A hydraulic cylinder needs its rear end closed for good, and the same piece must pass the load to a cross tube on the machine's pin. Measure from the barrel's rear end face, outward positive.

- Barrel: 63 mm outside, 50 mm bore, its end bevelled at 30 degrees from the outside down to 51 mm.
- Inside, the rod's 15.6 mm end face stops against this part at -7 mm, with up to 23.2 kN.
- Cross tube: 30 mm outside, 64 mm long, its axis square to the barrel's at +27.5 mm.
- Oil at 172 bar presses on the inner face with 33.8 kN; proof is 1.5 times that. The tube pushes with 33.8 kN and pulls with 23.2 kN.
- The joint to the barrel must be oil-tight. Outdoor use, 1,500 a year.

Two strong seams are needed, so the cap is weldable S355, turned from bar and then milled across for the tube.

A 49.9 mm spigot, 7 mm long, centres the cap in the bore, backs the weld and puts its face where the rod stops. Next comes a 51 mm step, 2 mm wide, for the first pass to melt, then a 30 degree bevel that completes a 60 degree vee with the barrel. The weld's ring from 51 to 63 mm has 1,074 mm², so 33.8 kN gives 31 MPa.

The saddle has the tube's 15 mm radius and is 7.5 mm deep. It locates the tube, and at that depth the tube rises from the cap's face at 60 degrees, which leaves room for a torch. There is still 19.5 mm of steel between tube and oil. The outer edge has a 14 mm round.

The part in CadQuery (millimetres):

```python
"""Base cap. Its inner face is z = 0, 7 mm inside the barrel's rear end, and z points outward.

The places named _AT count from the barrel's front end.
"""

import math
import cadquery as cq

BORE = 50
STROKE = 90
EDGE = 0.5  # broken edges
BEVEL = math.tan(math.radians(30))  # slope of the weld bevels, which leave the torch 60 degrees
BARREL_D = 63
BARREL_L = 192
ROOT_D, ROOT_GAP = 51, 2  # the vee at the cap goes through the wall, down to a step that the first pass melts
BEVEL_DEEP = (BARREL_D - ROOT_D) / 2
BEVEL_W = BEVEL_DEEP * BEVEL
EYE_D = 30
BASE_EYE_AT, BASE_EYE_W = 219.5, 64
SEAL_GROOVE = 8
ROD_BAND_W = 15
LAND = 2
ROD_SEAL_AT = 10
ROD_BAND_AT = ROD_SEAL_AT + SEAL_GROOVE + LAND
GLAND_L = ROD_BAND_AT + ROD_BAND_W + LAND
PISTON_AT = GLAND_L + STROKE
STEM_L = 58
CAP_ROUND = 14
CAP_AT = PISTON_AT + STEM_L  # the stem stops on this face
SPIGOT_D, SPIGOT_L = BORE - 0.1, BARREL_L - CAP_AT
SADDLE = EYE_D / 4  # this deep, eye and cap stand 60 degrees apart for the torch
CAP_L = BASE_EYE_AT - EYE_D / 2 + SADDLE - CAP_AT

root = SPIGOT_L + ROOT_GAP
cap = (
    cq.Workplane("XZ")
    .polyline([(0, 0), (SPIGOT_D / 2, 0), (SPIGOT_D / 2, SPIGOT_L), (ROOT_D / 2, SPIGOT_L), (ROOT_D / 2, root),
               (BARREL_D / 2, root + BEVEL_W), (BARREL_D / 2, CAP_L), (0, CAP_L)])
    .close()
    .revolve(360, (0, 0, 0), (0, 1, 0))
    .faces("<Z").edges().chamfer(EDGE)
    .faces(">Z").edges().fillet(CAP_ROUND)
)
eye = (
    cq.Workplane("YZ", origin=(0, 0, BASE_EYE_AT - CAP_AT))
    .circle(EYE_D / 2)
    .extrude(BASE_EYE_W / 2, both=True)
)

result = cap.cut(eye)
```
